- Foot of the hinge bracket for a stacker's steering arm; 300 a year.
- Datum: the vertical swivel axis, x to the rear, in mm.
- Below: a 64 mm spindle flange with four M8 threads on a 46 mm circle, at 45 degrees, and a 12 mm cable bore.
- Above stand two cheeks, y = ±35 to ±45, x = -42 to 82; a front plate at x = -33 to -25; a back plate at x = 74 to 82; and two gas spring ears from x = 25.
- It turns 90 degrees either way in a plastic channel whose walls are 101 from the axis and whose floor lies 7 below the flange's face.
- Load: a walking driver's pull, taken as 300 N at 460 above the flange.
- In sight, and within reach of hands.

The plate must reach beyond the uprights for their welds, yet turn inside the channel. It measures 140 x 104 mm, which leaves 7 mm outside each cheek, 15 mm before the front plate and 10 mm behind the back one.

With square rear corners it would sweep 105.7 mm and hit the channel's wall. A 25 mm radius brings that down to 97.2 mm. The rounded corners leave only 3 mm beyond the cheeks' front corners and 1.6 mm beyond their rear ones, so the cheeks' welds to the plate must stop 10 mm short of these.

The driver's pull makes 138 N m, about 2.1 kN on each of the two M8 screws on the pulled side, which is little for them. Their holes are 9 mm, and their 13 mm heads clear the front plate and ears by 2 mm. A 12 mm centre hole continues the cable bore.

Mild steel S235, 12 mm thick, is laser-cut and drilled. Tumbling rounds the edges before welding and paint.

CAD program (OpenSCAD, mm):

```openscad
// Clevis base.

$fn = 96;

CLEARANCE_M8 = 9;
HINGE_Z = 960;
SPINDLE_CIRCLE = 46;
CLEVIS_Z = 872;
CLEVIS_T = 12;
CLEVIS_TOP = CLEVIS_Z + CLEVIS_T - HINGE_Z;  // the clevis and arm are drawn about the hinge
eps = 0.01;

module outline() {
    hull()
        for (side = [-1, 1]) {
            translate([-48 + 15, side * (52 - 15)]) circle(r = 15);
            translate([92 - 25, side * (52 - 25)]) circle(r = 25);
        }
}

module bolt_circle(diameter, count, start) {
    for (k = [0 : count - 1])
        rotate([0, 0, start + 360 * k / count])
            translate([diameter / 2, 0, 0])
                children();
}

// A hole down through the plate, from its top face.
module hole(diameter) {
    translate([0, 0, CLEVIS_TOP - CLEVIS_T - eps])
        cylinder(d = diameter, h = CLEVIS_T + 2 * eps);
}

difference() {
    translate([0, 0, CLEVIS_TOP - CLEVIS_T])
        linear_extrude(height = CLEVIS_T)
            outline();
    bolt_circle(SPINDLE_CIRCLE, 4, 45) hole(CLEARANCE_M8);
    hole(12);
}
```
